On the front of a lamp box, a light-guide socket has to be carried by a 1 mm steel panel that is too thin to hold it well by itself. Take the lamp's axis as datum: the panel has an 18 mm light hole and four M3 fixings at ±21 mm vertically and ±19 mm sideways. The socket is 36 mm across, with three M3 threads in its back on a 13 mm radius, at 60°, 180° and 300° from straight down. A glass heat filter, 18 mm across and 2 mm thick, lies loose in a pocket in the socket's back and has to be kept in. The guide may be tugged with 20 N, and the lamp heats the panel. Quantity: 2,000 a year.

The part spreads the guide's tug over the panel and shuts the filter into the socket. A flat plate does both. It is cut from 3 mm 6061 sheet, which stands the heat, then drilled and tumbled.

The light hole is 16 mm: smaller than the 18 mm filter, so a 1 mm lip keeps the glass in its pocket without clamping it.

The three socket screws come from behind. Their heads must lie flush, because this face bears on the panel. An M3 countersunk head is about 1.9 mm deep, so 3 mm of plate takes it and leaves metal beneath.

The panel screws go in from the front through 3.4 mm holes. They stand 28 mm from the axis, clear of the 36 mm socket, so a key reaches them with the socket in place. At 58 x 52 mm the plate has 8 and 7 mm from hole centres to its edges. The corners are rounded to 8 mm.

The model, in FreeCAD:

```python
"""Socket plate.

The lamp's axis is Z, the face on the panel is z = 0, and +X points straight down.
LAMP_Z, the axis's height in the lamp box, cancels out; the panel screws lie evenly above and below the axis.
"""

import math

import FreeCAD as App
import Part
from FreeCAD import Vector

LAMP_Z = 109
PLATE_T = 3
PLATE_SCREWS = [(y, LAMP_Z + z) for z in (21, -21) for y in (-19, 19)]


def countersunk(body, size, clear, sink=0.1):
    """The seats of the ISO 10642 screws, in the underside."""
    head = 2.24 * size
    for angle in (60, 180, 300):
        x = 13 * math.cos(math.radians(angle))
        y = 13 * math.sin(math.radians(angle))
        hole = Part.makeCylinder(clear / 2, PLATE_T + 2, Vector(x, y, -1))
        seat = Part.makeCone(head / 2, clear / 2, (head - clear) / 2, Vector(x, y, sink))
        recess = Part.makeCylinder(head / 2, sink, Vector(x, y, 0))
        body = body.cut(hole).cut(seat).cut(recess)
    return body


plate = Part.makeBox(58, 52, PLATE_T, Vector(-29, -26, 0))
corners = [e for e in plate.Edges if abs(e.tangentAt(e.FirstParameter).z) > 0.99]
plate = plate.makeFillet(8, corners)
plate = plate.cut(Part.makeCylinder(8, PLATE_T + 2, Vector(0, 0, -1)))
for y, z in PLATE_SCREWS:
    plate = plate.cut(Part.makeCylinder(3.4 / 2, PLATE_T + 2, Vector(z - LAMP_Z, y, -1)))

result = countersunk(plate, 3, 3.4)
Part.show(result)
```
